A robot's base has an end stop that slides under a hard hit and so soaks up the energy. The stop block lies in a slot on top of a 6 mm cast aluminium floor. Your part lies under that floor and takes the two M6 bolts that clamp block and floor together.

From the midpoint between the bolts: they stand at ±13.5 mm along the slot. Each pulls 6 kN, and its tip ends 6 mm below the floor's underside. The floor has an 8 mm wide slot for the bolts, and a milled seat below, 22 mm wide and 69 mm long. The seat is a row of five overlapping 22 mm rounds, and between the cusps where they meet it is only 18.6 mm wide. In a crash the whole stack slides up to 10 mm either way and must keep its grip. The bolts are driven from above, where no spanner reaches the underside. Dry, indoors; 400 a year.

Since no spanner fits below, one piece has to be the nut for both bolts. A bar with two M6 threads can't turn, and it bridges the slot.

It is 6 mm thick, so the bolts use its full depth and end flush. It is 17 mm wide and 44 mm long with round ends. With 10 mm of slide it reaches 32 mm from the middle, and the seat ends at 34.5.

The 8 mm slot leaves a land of 4.5 mm on each side, about 340 mm² in all. 12 kN on that is 35 MPa, which cast aluminium bears without being crushed, so the grip lasts.

S235 sheet is strong enough. I have it laser cut, then drilled and tapped in a jig, and zinc plated.

The part in OpenSCAD (millimetres):

```openscad
// J1 stop bar.

$fn = 96;

J1_STOP_BOLTS = [13.5, 20];  // y and length of the bolts
J1_STOP_BAR = [17, 22];  // width of the bar, and of its seat
STOP_M = 6;
STOP_SHEET = 6;

J1_BOLTS = [for (side = [1, -1]) [0, side * J1_STOP_BOLTS[0]]];  // in the block

module stop_plate(points, width) {
    linear_extrude(STOP_SHEET)
        difference() {
            hull()
                for (p = points) translate(p) circle(d = width);
            // Screws
            for (p = points) translate(p) circle(d = STOP_M);
        }
}

stop_plate(J1_BOLTS, J1_STOP_BAR[0]);
```
